Design the cover of a toy robot's battery bay. A child's parent opens it with a screwdriver for every charge, and the fastener must stay on the cover. Sizes run from the robot's middle (x), the floor (y) and the trunk's seam backward (z).
- Opening: 56.8 mm wide from y 243.8 to 270.1, with a slot 11.4 mm wide from there down to y 231.1.
- The backpack's skin bulges to z 39 and should run on flush. Its two pods, at x ±15.2, rise to z 40.3 and run on across the opening's lower edge to y 260.
- Slot: a land at z 33.3 with an M2.5 threaded insert at x 0, y 235.6.
- Top wall: two windows, x 3.7 to 10.3 on each side, 2 mm deep, with their outer edge at z 25.5.
- Inside: a 14.5 x 52 mm cell lies across at y 253.4, z 25.75. Its loose connector has its top at z 22.2, y 266.6.

Neither may rattle. 60,000 a year.

The cover must open with one tool, hold cell and connector, and follow a curved skin. I mould it in ABS with a 1.7 mm wall.

- Two tabs, 6 mm wide and 1.8 mm thick, reach 2 mm past the upper edge into the windows, with 0.2 mm to their outer edge. They hold the top, so one screw is enough.
- The tongue rests on the land. The screw's head sits 2 mm above the land, so an M2.5 x 6 screw gets 4 mm of thread.
- A recess of 6 mm, 0.5 mm deep on the inside, takes a push-on washer that keeps the screw captive.
- Two ribs at x ±14 are hollowed to the cell's round with 0.1 mm of play. A short rib ends at z 23.3, 1.1 mm over the connector.
- Under rigid ribs alone, even 0.1 mm of play lets cell and connector rattle, and the cell can also slide 1.8 mm lengthwise in the 53.8 mm bay. So foam presses on both. The short rib squeezes a 1.5 mm foam pad, stuck to the connector's socket half, to 1.1 mm. A strip of soft EPDM foam, 26 x 8 mm and 6 mm thick, is stuck inside the cover between the two ribs and fills the 4.2 mm over the cell. At about 14 kPa it presses with 3 N. With a friction coefficient of 0.3 above and below, that holds the 20 g cell lengthwise with 1.8 N, nine times its weight.
- The edge is drafted by 0.8°, which leaves a gap of 0.2 to 0.4 mm in the opening.

The part in FreeCAD (millimetres):

```python
"""Battery hatch. x and y are the brief's. It is built toward +z and mirrored at the end, so the finished part lies at minus the brief's z."""

import math
import FreeCAD as App
import Part
from FreeCAD import Vector


def slope(degrees):
    return math.tan(math.radians(degrees))


WALL = 1.7
DRAFT = 1.2
SHUT_OFF = 3.2
LOFT_SECTIONS = 20
RIB = 1.3
PLAY = 0.1  # between mouldings that locate each other
LINE, LINE_DEEP = 0.7, 0.35  # width and depth of panel lines
SCREW_CLEAR = 2.9
SCREW_WELL = 5.3
HOOD_LINE = ((209, 14), (212, 19.5), (218, 24.5), (228, 30.5), (240, 34.5), (252, 36.5), (263, 36), (272, 34), (280, 28.5), (286, 20), (289.3, 10), (290.3, 4))
HOOD_DEPTH = ((20, 4), (27, 4), (33, 4), (37, 4.2), (39, 4.4), (39, 4.4), (35.5, 4.2), (28, 3.6), (20.5, 3), (13, 2.6), (6, 2.3), (2.5, 2.2))
HATCH_LINES, POD_TAB = (((6.8, 268.6), (9.8, 265.9)), ((5.6, 263.2), (9, 264.2), (15, 264.8), (22.7, 262.6), (26.3, 257.4))), (13.2, 255, 17.2, 259)
HATCH = ((0, 231.3), (5.5, 231.3), (5.5, 244), (28.2, 244), (28.2, 269.9), (0, 269.9))
HATCH_SCREW = (0, 235.6)
HATCH_SEAT = 33.3
HATCH_TAB = (4, 268.1, 10, 271.9)
TAB_LEVELS = (23.5, 25.3)
HATCH_PLATE, HATCH_WASHER = 2, (5.5, 0.5)  # a push-on washer under the hatch keeps its screw captive
BAY, BAY_FLOOR = (-26.9, 245.3, 26.9, 268.7), 18  # for a 14500 cell with its protection board
CELL_D, CELL_LONG, CELL_HEIGHT, CELL_RIBS = 14.5, 52, 253.4, (14, -14)
BATTERY_SOCKET = (13, 6.6, 4.2)
CONNECTOR_Y = 266.6
PAD_FITTED = 1.1  # a 1.5 foam pad on the connector, as the short rib squeezes it
PACK_POD, PACK_SPINE = ((232.5, 6, 3.5, 3), (235, 7, 5.5, 2.8), (255, 7, 5.5, 2.8), (260, 6.3, 3.2, 2.6)), (-4.6, 246, 4.6, 264)
PACK_POD_AT = (15.2, 0, 34.8)


def spline(points, start, end):
    """A cubic spline through points at parameters 0, 1, 2..., with the given derivatives at its ends."""
    last = len(points) - 1
    bends = [points[1] - points[0] - start,
             *(points[k + 1] - points[k] * 2 + points[k - 1] for k in range(1, last)),
             end - points[last] + points[last - 1]]
    diagonal = [2.0] + [4.0] * (last - 1) + [2.0]
    for k in range(1, last + 1):
        bends[k] = bends[k] - bends[k - 1] * (1 / diagonal[k - 1])
        diagonal[k] -= 1 / diagonal[k - 1]
    bends[last] = bends[last] * (1 / diagonal[last])
    for k in range(last - 1, -1, -1):
        bends[k] = (bends[k] - bends[k + 1]) * (1 / diagonal[k])
    poles = [points[0], points[0] + start * (1 / 3),
             *(points[k] - bends[k] for k in range(1, last)),
             points[last] - end * (1 / 3), points[last]]
    curve = Part.BSplineCurve()
    curve.buildFromPolesMultsKnots(poles, [4] + [1] * (last - 1) + [4], [float(k) for k in range(last + 1)], False, 3)
    return curve.toShape()


def arch(y, half, high, n, lean, shear):
    """A section over x = 0, half wide to each side. n: how full it is (2 an ellipse, 5 nearly square)."""
    fine = []
    for k in range(401):
        t = k * math.pi / 400
        z = high * math.sin(t) ** (2 / n) if 0 < k < 400 else 0
        x = (half - min(lean * z, 0.6 * half)) * abs(math.cos(t)) ** (2 / n)
        fine.append(Vector(x if k < 200 else -x, y + shear * z, z))
    run = [0]
    for a, b in zip(fine, fine[1:]):
        run.append(run[-1] + (b - a).Length)
    points = [fine[0]]
    for k in range(1, 14):
        s = run[-1] * k / 14
        i = sum(r <= s for r in run) - 1
        points.append(fine[i] + (fine[i + 1] - fine[i]) * ((s - run[i]) / (run[i + 1] - run[i])))
    points.append(fine[-1])
    start, end = [Vector(-lean, way * shear, way).normalize() * (run[-1] / 14) for way in (1, -1)]
    return spline(points, start, end)


def even(rows, count):
    """Rows at even steps, on curves that pass through the given ones and never overshoot them."""
    steps = [math.hypot(b[0] - a[0], max(abs(v - u) for u, v in zip(a[1:3], b[1:3]))) for a, b in zip(rows, rows[1:])]
    rates = [[(v - u) / h for u, v in zip(a, b)] for a, b, h in zip(rows, rows[1:], steps)]
    slopes = [rates[0], *([2 * p * q / (p + q) if p * q > 0 else 0 for p, q in zip(a, b)] for a, b in zip(rates, rates[1:])), rates[-1]]
    out = []
    for i in range(count):
        s, k = i * sum(steps) / (count - 1), 0
        while k < len(steps) - 1 and s > steps[k]:
            s, k = s - steps[k], k + 1
        t, h = s / steps[k], steps[k]
        out.append([(1 + 2 * t) * (1 - t) ** 2 * a + t * (1 - t) ** 2 * h * p + t * t * (3 - 2 * t) * b + t * t * (t - 1) * h * q
                    for a, b, p, q in zip(rows[k], rows[k + 1], slopes[k], slopes[k + 1])])
    return out


def row_at(rows, y):
    k = min(max(sum(r[0] <= y for r in rows), 1), len(rows) - 1)
    return [a + (b - a) * (y - rows[k - 1][0]) / (rows[k][0] - rows[k - 1][0]) for a, b in zip(rows[k - 1], rows[k])]


def body(rows, w=0.0):
    """A smooth solid along Y through centred rows (y, half width, height, n), made slimmer by w."""
    rows = even(rows, 60)
    if w:
        moved = []
        for k, r in enumerate(rows):
            a, b = rows[max(k - 3, 0)], rows[min(k + 3, 59)]
            step = [w * min(math.hypot(1, (b[i] - a[i]) / (b[0] - a[0])), 3.5) for i in (1, 2)]
            moved.append([r[0], max(r[1] - step[0], 0.8), max(r[2] - step[1], 0.8), r[3]])
        y0, y1 = rows[0][0] + max(w, 0), rows[-1][0] - max(w, 0)
        rows = [row_at(moved, y0), *(r for r in moved if y0 + 0.1 < r[0] < y1 - 0.1), row_at(moved, y1)]
    rows, arches = even(rows, LOFT_SECTIONS), []
    for k, r in enumerate(rows):
        a, b = rows[max(k - 1, 0)], rows[min(k + 1, len(rows) - 1)]
        steep = min(math.hypot(1, abs(b[1] - a[1]) / (b[0] - a[0])), 4)
        arches.append(arch(*r, slope(2 * DRAFT) * steep, slope(DRAFT) * (1 - 2 * k / (len(rows) - 1)) ** 3))
    skin = Part.makeLoft([Part.Wire([a]) for a in arches], False, False, False, 8).Faces[0]
    edges = sorted(skin.Edges, key=lambda e: e.CenterOfMass.z)
    rails, ends = edges[:2], edges[2:4]
    chords = [Part.Edge(e.Vertexes[0], e.Vertexes[-1]) for e in ends]
    base = Part.Face(Part.Wire([rails[0], chords[0], rails[1], chords[1]]))
    shell = Part.makeCompound([skin, base, *(Part.Face(Part.Wire([e, c])) for e, c in zip(ends, chords))])
    shell.sewShape()
    return Part.makeSolid(shell.Shells[0])


def inset(outline, w):
    """A polygon moved inward by w, corners mitred. A third number is the radius of a square corner."""
    turn = math.copysign(1, sum(a[0] * b[1] - b[0] * a[1] for a, b in zip(outline, [*outline[1:], outline[0]])))
    corners = [Vector(p[0], p[1], 0) for p in outline]
    moved = []
    for k, p in enumerate(outline):
        a = (corners[k] - corners[k - 1]).normalize()
        b = (corners[(k + 1) % len(corners)] - corners[k]).normalize()
        shift = Vector(-a.y - b.y, a.x + b.x, 0) * (turn * w / (1 + a.dot(b)))
        moved.append((p[0] + shift.x, p[1] + shift.y, *(r - w for r in p[2:])))
    return moved


def rim(outline, z):
    """A closed wire through an outline's corners at height z. A third number rounds a square corner by that radius."""
    corners = [Vector(p[0], p[1], z) for p in outline]
    if len(outline[0]) == 2:
        return Part.makePolygon([*corners, corners[0]])
    marks = []
    for k, (p, c) in enumerate(zip(outline, corners)):
        marks.append([c + (q - c).normalize() * p[2] for q in (corners[k - 1], corners[(k + 1) % len(corners)])])
    edges = []
    for k, (a, b) in enumerate(marks):
        middle = corners[k] + (a + b - corners[k] * 2) * (1 - math.sqrt(0.5))
        edges.append(Part.Arc(a, middle, b).toShape())
        edges.append(Part.LineSegment(b, marks[(k + 1) % len(marks)][0]).toShape())
    return Part.Wire(edges)


def slab(outline, z0, z1, draft):
    """The outline raised from z0 to z1. It narrows upward by draft (a pocket, with draft below 0, widens)."""
    return Part.makeLoft([rim(outline, z0), rim(inset(outline, (z1 - z0) * slope(draft)), z1)], True, True)


def pocket(outline, floor, top=60.0, draft=DRAFT / 2):
    """What the cavity's steel takes out down to floor."""
    return slab(outline, floor, top, -draft)


def both(half):
    """An outline that is symmetric about x = 0, from its right half."""
    return [*half, *((-x, y) for x, y in reversed(half))]


def oblong(x0, y0, x1, y1, *corner):
    return [(x0, y0, *corner), (x1, y0, *corner), (x1, y1, *corner), (x0, y1, *corner)]


def stroke(path, width):
    """The outline of a line of that width along a path."""
    points = [Vector(x, y, 0) for x, y in path]
    ways = [(b - a).normalize() for a, b in zip(points, points[1:])]
    left, right = [], []
    for p, a, b in zip(points, [ways[0], *ways], [*ways, ways[-1]]):
        shift = Vector(-a.y - b.y, a.x + b.x, 0) * (width / 2 / (1 + a.dot(b)))
        left.append((p.x + shift.x, p.y + shift.y))
        right.append((p.x - shift.x, p.y - shift.y))
    return right + left[::-1]


def panel(solid, outline, base):
    """The part of a body that stands over an outline: a raised plate, if the body is a little fuller than the skin."""
    return solid.common(slab(outline, base, 60, DRAFT / 2))


def lines(solid, paths, floor, width=LINE):
    """Panel lines along paths, down to a body that is a little slimmer than the skin."""
    return [pocket(stroke(path, width), floor).cut(solid) for path in paths]


def pair(*solids):
    """Features and their mirror images on the other side of x = 0."""
    return [*solids, *(solid.mirror(Vector(0, 0, 0), Vector(1, 0, 0)) for solid in solids)]


def rib(x0, y0, x1, y1, floor):
    """Cut from the room, a rib that runs from the wall down to floor."""
    return pocket(oblong(x0, y0, x1, y1), floor)


def hood(w):
    return body([(*line, *depth) for line, depth in zip(HOOD_LINE, HOOD_DEPTH)], w)


def pack_reliefs():
    """The two pods and the spine on the backpack; the pods run across the hatch's edge."""
    x, y, z = PACK_POD_AT
    pods = [body(PACK_POD).translated(Vector(px, y, z)) for px in (x, -x)]
    return [*pods, panel(hood(-0.9), oblong(*PACK_SPINE, 2), 30)]


def cell_room(more):
    return Part.makeCylinder(CELL_D / 2 + more, CELL_LONG, Vector(CELL_LONG / 2, CELL_HEIGHT, BAY_FLOOR + 0.5 + CELL_D / 2), Vector(-1, 0, 0))


outline, (x, y), half = both(HATCH[1:-1]), HATCH_SCREW, HATCH[1][0]

skin = hood(0)
skin = skin.cut(pair(*lines(hood(LINE_DEEP), HATCH_LINES, 20)))
skin = skin.fuse(pack_reliefs())
skin = skin.fuse(pair(panel(body(PACK_POD, -0.5).translated(Vector(*PACK_POD_AT)), oblong(*POD_TAB), PACK_POD_AT[2] + 1)))
skin = skin.common(slab(inset(outline, -0.1), BAY_FLOOR - 3, 50, 0.8))
skin = skin.fuse(pair(slab(inset(oblong(*HATCH_TAB), -0.3), TAB_LEVELS[0] - 1, TAB_LEVELS[1], 0)))
well = HATCH_SEAT + HATCH_PLATE
skin = skin.cut(Part.makeCone(SCREW_WELL / 2, SCREW_WELL / 2 + 0.1, 45 - well, Vector(x, y, well)))
skin = skin.cut(Part.makeCylinder(SCREW_CLEAR / 2, 46 - HATCH_SEAT, Vector(x, y, HATCH_SEAT - 1)))
skin = skin.cut(pocket(oblong(-half + 1.4, y + 4, half - 1.4, y + 7.1), HATCH_SEAT + 1.6))

room = hood(WALL)
room = room.cut(pocket(oblong(-half - 3, HATCH[0][1] - 1, half + 3, HATCH[2][1] - 0.3), HATCH_SEAT, top=45, draft=SHUT_OFF))
# A 6 mm foam strip, stuck in between these two ribs, presses on the cell
room = room.cut([rib(cx - 0.6, BAY[1] + 1.5, cx + 0.6, CELL_HEIGHT + 7.2, BAY_FLOOR + 13).cut(cell_room(PLAY)) for cx in CELL_RIBS])
room = room.cut(pair(pocket(oblong(*HATCH_TAB), TAB_LEVELS[0], top=45, draft=SHUT_OFF)))
room = room.cut(rib(-2, CONNECTOR_Y, 2, CONNECTOR_Y + RIB, BAY_FLOOR + BATTERY_SOCKET[2] + PAD_FITTED))
room = room.fuse(Part.makeCylinder((HATCH_WASHER[0] + 0.5) / 2, HATCH_WASHER[1] + 1, Vector(x, y, HATCH_SEAT - 1)))

result = skin.cut(room).mirror(Vector(0, 0, 0), Vector(0, 0, 1))
Part.show(result)
```
